Over each steering pin of a cleaning robot there is a hand hole in a flat steel deck, and this cover keeps rain and sand off the cables inside; it comes off for service, and 200 are needed a year. With the pin's axis as datum, the hole has a 75 mm radius and runs back 112 mm toward the vehicle's middle at its full 150 mm width, while the deck is 208 mm wide and ends in a 108 mm radius. Three M6 threads wait in the deck, two of them 95 mm back and 86 mm to each side and one 88 mm forward; a strut foot begins 161 mm back, and the seat of its spring hangs 33 mm above the deck on level ground, but only 13 mm when the wheels rock all the way.

Nothing loads this cover but weather and a careless hand, so it is a flat 2 mm sheet of 5052, laser cut and powder coated. Flat also suits the room: with the wheels rocked all the way, the spring's seat still passes 11 mm above the sheet, and on level ground there are 33 mm under it in which to lift the cover and draw it out.

Its outline follows the hole at a distance. A 104 mm radius about the pin overlaps the hole by 29 mm at the front and sides, and matches the deck's 208 mm width. At the back it ends 125 mm from the pin, which gives 13 mm of overlap and stays 36 mm clear of the strut foot. The back corners are rounded to 12 mm.

Three 6.6 mm holes take the M6 screws. Three points hold a thin sheet down without strain on a welded deck that is not quite flat. There is no gasket, so the cover sheds rain but does not seal.

CAD program (CadQuery, mm):

```python
"""King cover. Origin on the king pin."""

import cadquery as cq

BOGIE_W = 200
SIDE_T = 4
KING_COVER_T = 2
KING_COVER_BACK = 125
KING_SCREWS = [(-86, -95), (86, -95), (0, 88)]
CLEARANCE = {3: 3.4, 4: 4.5, 5: 5.5, 6: 6.6, 8: 9, 10: 11, 12: 13.5, 16: 17.5}


def round_end(r, back, thickness):
    """A plate that is round about a king pin, and runs back toward the bogie's middle."""
    return (
        cq.Workplane("XY")
        .moveTo(-r, 0)
        .lineTo(-r, -back)
        .lineTo(r, -back)
        .lineTo(r, 0)
        .threePointArc((0, r), (-r, 0))
        .close()
        .extrude(thickness)
        .edges("|Z")
        .edges("<Y")
        .fillet(12)
    )


cover = (
    round_end(BOGIE_W / 2 + SIDE_T, KING_COVER_BACK, KING_COVER_T)
    .faces(">Z")
    .workplane(origin=(0, 0, 0))
    .pushPoints(KING_SCREWS)
    .hole(CLEARANCE[6])
)

result = cover
```
